At the end of each arm of a toy quadcopter, one part carries the motor and rotor and stands on the floor. Datum: floor under the rotor axis, z up, x outward along the arm.

- Arm: 3 mm square tube, axis at z = 33, outer end at x = −30.1, joined for good.
- Motor: 7 × 20 mm, axis at x = −11.55, front face down at z = 25.7. It enters from above behind a 4.1 mm pinion. Two 0.8 mm leads run from its top into the tube.
- Two bushes, 5 mm across and 2 mm long, at z = 22.8 to 24.8 and 42.6 to 44.6.
- A 20.2 mm gear turns between z = 19.6 and 22.2 and needs protection in crashes. The shaft's head reaches down to z = 16.3.
- A motor clip enters from above at x = −23 to −17.6, 3.1 mm wide, and catches under an edge at z = 35.6.
- Lift is 0.5 N; falls are from 1 m.
- 400,000 a year.

Everything here has to line up with the gear mesh, so one ABS moulding holds motor, bushes and arm. Its halves part along the arm's upright plane. The bush seats open up and down, and slides form them.

The motor's cradle is bored 7.1 mm, with four crush ribs that stand at 6.9 mm. A 4.8 mm hole in its floor lets the pinion through. The bush seats grip in the same way. The column between them is open, with a 2.2 mm web to the cradle.

The tube's seat is 3.1 mm square and 11.4 mm deep, which leaves 0.05 mm a side for glue. Behind it the socket is open below, so the leads can turn into the tube.

A 1.5 mm guard surrounds the gear with 1.6 mm of air. Between the outer leg and the other two its lower edge lies at z = 20.7, so at rest the lowest 1.1 mm of the teeth is open to the side. Toward the motor the edge rises higher. Three legs carry it on a curved floor rail of 15.2 mm radius. Guard and legs widen downward by 0.8° for draft. Two side pegs stand at the column's top. Survival of the fall is to be tested.

CAD program (build123d, mm):

```python
"""Pod."""

import functools
import math
from build123d import *

SHAFT_PITCH = 160
ARM = SHAFT_PITCH / math.sqrt(2)  # from the middle to a rotor shaft
DRAFT = 1
SEAT_PLAY, RIB_PRESS, CRUSH_RIB = 0.1, 0.1, 0.3
LEAD_IN = 0.4
SEAT = 3  # depth of the ring round the motor's nose
BOOM, BOOM_R = 3, 0.3
BOOM_Z = 33
BOOM_START = 11  # from the middle
BOOM_LENGTH = 72
BOOM_SEAT = BOOM + SEAT_PLAY  # in the pod the play is the glue's bond line
LEAD_WAY = 1.8  # in the moulded seats; it keeps the leads off the tube's cut ends
BOOM_END = BOOM_START + BOOM_LENGTH - ARM  # along the pod's x
MODULE = 0.3
PINION_TEETH, GEAR_TEETH = 11, 66
MOTOR_X = -MODULE * (PINION_TEETH + GEAR_TEETH) / 2
MOTOR_D = 7
MOTOR_Z = 25.7  # its front face, which looks down
BUSH_D, BUSH_L = 5, 2
POD_WALL, CAGE_WALL = 1.1, 1.5
GUARD_R, GUARD_TAIL_R, GUARD_TOP, GUARD_LOW = 13.2, 5, 25.6, 20.7
CAGE_DRAFT = 0.8
RAIL_R, RAIL_EDGE, RAIL_TOP, RAIL_BLEND = 15.2, 1.1, 2.8, 4
LEG_BACK = ((2.8, -1), (2.3, 6), (0.7, 12), (-2.7, 17), (-8, 20.4), (-17.5, 24.2))  # x, z: the legs' inner edge
LEG_FRONT = (6.3, 2.2)  # x of the window's edge at the rail and at the guard
STRUT, WINDOW_R = 3, 1.8
SPOKE, SPOKE_Z = 1.2, 22.8
BOSS_D, BOSS_BORE = 7, 3
COLUMN_WINDOW, COLUMN_LOW, COLUMN_HIGH, COLUMN_TOP = 4.2, 27.2, 40.7, 44.6
WEB, POST_X = 2.2, 3.7
GUSSET_X, GUSSET_Z, GUSSET_Y = 10, 32, 6.3
PEG_D, PEG_Y, PEG_Z = 2.7, 7.5, 43.1
CRADLE_D, CRADLE_TOP, CRADLE_FLOOR, CRADLE_HOLE = 9.4, 44, 1, 4.8
CRADLE_WINDOW, CRADLE_WINDOW_X, CRADLE_WINDOW_Z = 4.6, MOTOR_X + 0.7, (MOTOR_Z + SEAT, 40.7)
CRADLE_RIBS = (22, 130, 230, 338)  # on the two posts
SOCKET_W, SOCKET_R = 5.6, 0.6
SOCKET_TIP, SOCKET_ROOT, SOCKET_TOP, SOCKET_LOW = -41.5, -15.5, 39.3, 27.2
SOCKET_KNEES = (-32.5, -30)  # x where the top and the underside turn toward the tip
SOCKET_CORE_X = -37.5  # the socket is open below from here on, so that the leads' turn into the boom lies bare
POCKET_X, POCKET_W, POCKET_Z, LEDGE = (-23, -17.6), 3.2, 35.6, 0.9  # the leads' way up, the clip's seat, and the ledge for its barb
UP = (Align.CENTER, Align.CENTER, Align.MIN)
DOWN = (Align.CENTER, Align.CENTER, Align.MAX)


def tan(degrees):
    return math.tan(math.radians(degrees))


def polar(r, radians):
    return r * math.cos(radians), r * math.sin(radians)


def ribbed_seat(d, mouth, end, ribs=range(0, 360, 60)):
    """The room for a round part along z: a bore with crush ribs at the given angles, and a lead-in at its mouth."""
    way = math.copysign(1, end - mouth)
    with BuildPart() as seat:
        with BuildSketch(Plane.XY.offset(mouth)):
            Circle((d + SEAT_PLAY) / 2)
            with Locations(*[Rot(0, 0, angle) for angle in ribs]):
                Rectangle(d, CRUSH_RIB, align=(Align.MIN, Align.CENTER), mode=Mode.SUBTRACT)
            Circle((d - RIB_PRESS) / 2)
        extrude(amount=end - mouth)
        with Locations(Plane((0, 0, mouth), x_dir=(1, 0, 0), z_dir=(0, 0, way))):
            Cone(d / 2 + LEAD_IN / 2, d / 2 - RIB_PRESS, LEAD_IN, align=UP)
    return seat.part


def guard_outline(grow):
    """The gear guard from above: an egg round the gear and the pinion."""
    big, small = GUARD_R + grow, GUARD_TAIL_R + grow
    turn = math.acos((small - big) / -MOTOR_X)
    (bx, by), (sx, sy) = polar(big, turn), polar(small, turn)
    with BuildSketch() as egg:
        with BuildLine():
            ThreePointArc((bx, -by), (big, 0), (bx, by))
            Line((bx, by), (MOTOR_X + sx, sy))
            ThreePointArc((MOTOR_X + sx, sy), (MOTOR_X - small, 0), (MOTOR_X + sx, -sy))
            Line((MOTOR_X + sx, -sy), (bx, -by))
        make_face()
    return egg.sketch.face()


@functools.cache
def cage_body(inset=0.0):
    """The cage as a solid, wider at the floor, with a roof that falls away from the parting; with inset, the room inside it."""
    with BuildPart() as cage:
        extrude(guard_outline(GUARD_TOP * tan(CAGE_DRAFT) - inset), amount=GUARD_TOP + 1, dir=(0, 0, 1), taper=CAGE_DRAFT)
        for side in (1, -1):
            split(bisect_by=Plane((0, 0, GUARD_TOP), z_dir=(0, side * tan(DRAFT), 1)), keep=Keep.BOTTOM)
    return cage.part


def upright_prism(x0, x1, width, z0, z1, taper=0.0):
    """A block across the pod's parting, from z0 to z1, that narrows by taper on its way."""
    with BuildPart() as block:
        with BuildSketch(Plane.XY.offset(z0)):
            with Locations(((x0 + x1) / 2, 0)):
                Rectangle(x1 - x0, width)
        extrude(amount=z1 - z0, taper=taper)
    return block.part


def pod_upper_rooms():
    """What opens upward: the motor's seat, the upper bush's seat and the clip's pocket."""
    with BuildPart() as rooms:
        with Locations((MOTOR_X, 0, 0)):
            add(ribbed_seat(MOTOR_D, CRADLE_TOP, MOTOR_Z, CRADLE_RIBS))
        with Locations((MOTOR_X, 0, MOTOR_Z)):
            Cylinder(CRADLE_HOLE / 2, CRADLE_FLOOR, align=DOWN)
        add(bush_seat(COLUMN_TOP, COLUMN_HIGH))
        add(upright_prism(*POCKET_X, POCKET_W, POCKET_Z, SOCKET_TOP))
    return rooms.part


def bush_seat(mouth, through):
    """A bush's seat, and the shaft's hole behind it."""
    with BuildPart() as seat:
        add(ribbed_seat(BUSH_D, mouth, mouth + math.copysign(BUSH_L, through - mouth)))
        with Locations((0, 0, (mouth + through) / 2)):
            Cylinder(BOSS_BORE / 2, abs(through - mouth))
    return seat.part


def pod_lower_rooms():
    """What opens downward: the lower bush's seat, and the room in the socket, which passes under the boom's seat and rises behind it."""
    behind, grow = BOOM_END + POD_WALL, (POCKET_Z - SOCKET_LOW) * tan(0.6)
    with BuildPart() as rooms:
        for x0, x1, top in ((SOCKET_CORE_X, behind + 1, BOOM_Z - BOOM_SEAT / 2 - POD_WALL), (behind - grow, POCKET_X[0] - POD_WALL, SOCKET_TOP - POD_WALL),
                            (behind + 1, POCKET_X[1] + LEDGE + grow, POCKET_Z)):
            add(upright_prism(x0, x1, POCKET_W + 2 * grow, SOCKET_LOW, top, 0.6))
        add(bush_seat(SPOKE_Z, COLUMN_LOW))
    return rooms.part


def boom_seat(mouth, stop, through, height=BOOM_SEAT):
    """The square seat of a boom along x, which bears on its whole faces: a lead-in at the mouth, a shoulder at the stop, and the leads' way behind it."""
    with BuildPart() as seat:
        for x, size in ((mouth, BOOM + 1.5 * LEAD_IN), (mouth + math.copysign(LEAD_IN, stop - mouth), BOOM)):
            with BuildSketch(Plane.YZ.offset(x)):
                with Locations((0, BOOM_Z)):
                    Rectangle(size, size)
        loft(ruled=True)
        with BuildSketch(Plane.YZ.offset(mouth)):
            with Locations((0, BOOM_Z)):
                RectangleRounded(BOOM_SEAT, height, BOOM_R)
        extrude(amount=stop - mouth)
        with Locations(((stop + through) / 2, 0, BOOM_Z)):
            Box(abs(through - stop), LEAD_WAY, LEAD_WAY)
    return seat.part


def pod_boom_seat():
    return boom_seat(SOCKET_TIP, BOOM_END, BOOM_END + POD_WALL + 0.1)


def leg_cutters():
    """What is open on one side of the cage: the window between two legs, and all that lies behind the legs."""
    with BuildPart() as window:
        with BuildSketch(Plane.XZ.offset(STRUT / 2)) as outline:
            Polygon((LEG_FRONT[0], RAIL_TOP), (2 * RAIL_R, RAIL_TOP), (2 * RAIL_R, GUARD_LOW), (LEG_FRONT[1], GUARD_LOW), align=None)
            fillet(outline.vertices().sort_by(Axis.X)[:2], WINDOW_R)
        extrude(amount=RAIL_R, taper=-0.6)
        fillet(window.faces().sort_by(Axis.Y)[-1].edges().filter_by(Axis.X), WINDOW_R * 0.9)
    with BuildPart() as back:
        for y in (0, RAIL_R + 1):
            lift = y * tan(DRAFT)
            edge = [(x + lift, z + lift) for x, z in LEG_BACK]
            with BuildSketch(Plane.XZ.offset(y)):
                with BuildLine():
                    Spline(*edge)
                    Polyline(edge[-1], (edge[-1][0], edge[0][1]), edge[0])
                make_face()
        loft(ruled=True)
    return window.part, back.part


@functools.cache
def make_pod():
    floor_r = GUARD_R + GUARD_TOP * tan(CAGE_DRAFT)
    with BuildPart() as pod:
        # cage: gear guard, three legs and the floor rail
        add(cage_body())
        with BuildSketch(Plane.XZ):
            with BuildLine():
                Polyline((floor_r - 0.3, RAIL_BLEND), (floor_r - 0.3, 0), (RAIL_R, 0), (RAIL_R - 0.1, RAIL_EDGE))
                RadiusArc((RAIL_R - 0.1, RAIL_EDGE), (floor_r - 0.3, RAIL_BLEND), RAIL_BLEND)
            make_face()
        revolve(axis=Axis.Z)
        add(cage_body(CAGE_WALL), mode=Mode.SUBTRACT)
        for cutter in leg_cutters():
            add([cutter, cutter.mirror(Plane.XZ)], mode=Mode.SUBTRACT)
        # spokes
        with BuildPart() as spokes:
            with Locations((0, 0, SPOKE_Z)):
                Box(SPOKE, 2 * GUARD_R - POD_WALL, SEAT + 1, align=UP)
                Box(GUARD_R - POD_WALL / 2, SPOKE, SEAT + 1, align=(Align.MIN, Align.CENTER, Align.MIN))
            add(cage_body(), mode=Mode.INTERSECT)
        # column: two bosses, the outer post with its gusset, and the web to the cradle
        with Locations((0, 0, SPOKE_Z)):
            Cylinder(BOSS_D / 2, COLUMN_LOW - SPOKE_Z, align=UP)
        with Locations((0, 0, COLUMN_HIGH)):
            Cylinder(BOSS_D / 2, COLUMN_TOP - COLUMN_HIGH, align=UP)
        add(upright_prism(COLUMN_WINDOW / 2, POST_X, WEB, COLUMN_LOW - 1, COLUMN_HIGH + 1))
        add(upright_prism(MOTOR_X, -COLUMN_WINDOW / 2, WEB, MOTOR_Z - CRADLE_FLOOR, CRADLE_TOP - 0.5))
        for plane, reach, top in ((Plane.XZ, GUSSET_X, GUSSET_Z), (Plane.YZ, GUSSET_Y, COLUMN_LOW), (Plane.YZ.rotated((0, 0, 180)), GUSSET_Y, COLUMN_LOW)):
            with BuildSketch(plane):
                with BuildLine():
                    Polyline((BOSS_D / 2 - 0.2, top), (BOSS_D / 2 - 0.2, SPOKE_Z + 1), (reach, SPOKE_Z + 1), (reach, GUARD_TOP - 0.2))
                    RadiusArc((reach, GUARD_TOP - 0.2), (BOSS_D / 2 - 0.2, top), 2 * (reach - BOSS_D / 2))
                make_face()
            extrude(amount=SPOKE / 2, both=True)
        with BuildSketch(Plane.XZ):
            with Locations((0, PEG_Z)):
                Circle(PEG_D / 2)
        extrude(amount=PEG_Y, both=True, taper=DRAFT)
        # motor cradle and boom socket
        with Locations((MOTOR_X, 0, MOTOR_Z - CRADLE_FLOOR)):
            Cylinder(CRADLE_D / 2, CRADLE_TOP - MOTOR_Z + CRADLE_FLOOR, align=UP)
        with BuildSketch(Plane.XZ):
            with Locations((CRADLE_WINDOW_X, sum(CRADLE_WINDOW_Z) / 2)):
                RectangleRounded(CRADLE_WINDOW, CRADLE_WINDOW_Z[1] - CRADLE_WINDOW_Z[0], 0.6)
        extrude(amount=CRADLE_D, both=True, taper=-DRAFT, mode=Mode.SUBTRACT)
        with BuildPart() as socket:
            with BuildSketch(Plane.XZ):
                Polygon((SOCKET_TIP, BOOM_Z - SOCKET_W / 2), (SOCKET_KNEES[1], SOCKET_LOW), (SOCKET_ROOT + 1, SOCKET_LOW), (SOCKET_ROOT + 1, SOCKET_TOP),
                        (SOCKET_KNEES[0], SOCKET_TOP), (SOCKET_TIP, BOOM_Z + SOCKET_W / 2), align=None)
            extrude(amount=SOCKET_W / 2, both=True)
            fillet([edge for edge in socket.edges() if abs(edge.center().Y) > 1 and SOCKET_TIP + 1 < edge.center().X < SOCKET_ROOT], SOCKET_R)
        add([pod_upper_rooms(), pod_lower_rooms()], mode=Mode.SUBTRACT)
        add(pod_boom_seat(), mode=Mode.SUBTRACT)
    return pod.part


result = make_pod()
```
